In a rotary indexing table, a shaft turning at up to 425 rpm drives a barrel cam, which pushes rollers under the dial; 200 a year. Measured from the cam's middle, the cam (bore 42, key 12 x 8 x 50) reaches 55 mm each way and is clamped on its right by an M40 x 1.5 lock nut 14 mm wide; a gear wheel (bore 36, key 10 x 8 x 45) sits from 148 to 200 mm on the left, and two 30206 taper bearings, with cones 16 mm wide, start at 200 mm left and 139 mm right. An oil seal of 25 mm bore runs at 162 mm right, and an encoder coupling of 8 mm bore covers 170 to 178 mm; the wheel brings in 113 Nm, and the rollers push the cam with 10 kN along the shaft, either way, 42 mm off its axis.

Cam, wheel and bearings are located along this shaft by shoulders, because the 10 kN acts lengthwise and changes direction. I turn it from 42CrMo4, mill the keyways and grind the seats. The seal's track is hardened against the lip.

A 49 mm collar between cam and wheel is the shoulder for both. Inside the chamfers and keyway the cam bears on it with about 325 mm², so 10 kN makes 31 MPa. The cam's seat stops 5 mm short of the cam's end, so the nut presses on the cam and not on the shaft.

From the collar the steps fall toward both ends, so each piece goes on from its own end. The cam's seat is 0.02 mm under its bore, to slide; the wheel's is 0.03 mm over and the cones' 0.02 mm over, to press. A groove 37.6 mm across gives the threading tool its run-out, and a 30° cone leads into the seal.

CAD program (CadQuery, mm):

```python
"""Camshaft."""

import math
import cadquery as cq


def lead_in(length):
    return length * math.tan(math.radians(30)), length


PRESS, SLIP = 0.03, 0.02
TAPER = (30, 62, 17.25)
CAM_SEAL = (25, 40, 7)
CONE_SEAT = TAPER[0] + 0.02
CAM_HALF = 55
CAM_BORE = 42
CAM_KEY = (12, 8, 50, 5)  # DIN 6885 A: width, height, length, depth in the shaft
WHEEL_KEY = (10, 8, 45, 5)
WHEEL_KEY_X = -174
WHEEL_BORE = 36
SHAFT_START = -216
GEAR_END = -200
WHEEL_SEAT = -148
CONE_X = 139
NUT_THREAD = 40
NUT_END = 70
NUT_RELIEF = (50, 54)
RELIEF_D = 37.6
COUPLING_X = 170
COUPLING_HUB = 8
STUB_D = 8
EDGE = 0.5
# diameter, end and, for a step with an end chamfer of its own, that chamfer: (across, along)
CAMSHAFT = [(CONE_SEAT, GEAR_END), (WHEEL_BORE + PRESS, WHEEL_SEAT), (49, -CAM_HALF), (CAM_BORE - SLIP, NUT_RELIEF[0]),
            (NUT_THREAD, NUT_END), (37, CONE_X), (CONE_SEAT, CONE_X + 16), (CAM_SEAL[0], COUPLING_X - 1, lead_in(2.5)),
            (STUB_D, COUPLING_X + COUPLING_HUB)]


def contour(start, steps, edge):
    """Corners (r, z) of a row of steps. No chamfer is higher than its step."""
    points, radii = [], [-math.inf, *[step[0] / 2 for step in steps], -math.inf]
    for k, (d, end, *last) in enumerate(steps):
        for z, way, (across, along) in ((start, 1, (edge, edge)), (end, -1, last[0] if last else (edge, edge))):
            rise = radii[k + 1] - radii[k + 1 - way]
            points += [(d / 2 - min(across, rise), z), (d / 2, z + way * along)][::way] if rise > 0 else [(d / 2, z)]
        start = end
    return list(dict.fromkeys((round(r, 6), round(z, 6)) for r, z in points))


def turned(start, steps, edge):
    points = [(0, start), *contour(start, steps, edge), (0, steps[-1][1])]
    return cq.Workplane("XZ").polyline(points).close().revolve(360, (0, 0), (0, 1))


def ring(bore, d, height, z=0):
    return cq.Workplane("XY", origin=(0, 0, z)).circle(d / 2).circle(bore / 2).extrude(height)


def make_key(d, key, z):
    """A key in its seat on a shaft of diameter d."""
    width, height, length, in_shaft = key
    seat = cq.Plane(origin=(d / 2 - in_shaft, 0, z), xDir=(0, 0, 1), normal=(1, 0, 0))
    return cq.Workplane(seat).slot2D(length, width).extrude(height)


result = (
    turned(SHAFT_START, CAMSHAFT, EDGE)
    .cut(ring(RELIEF_D, CAM_BORE, NUT_RELIEF[1] - NUT_RELIEF[0], NUT_RELIEF[0]))
    .cut(make_key(CAM_BORE, CAM_KEY, 0))
    .cut(make_key(WHEEL_BORE, WHEEL_KEY, WHEEL_KEY_X))
)
```
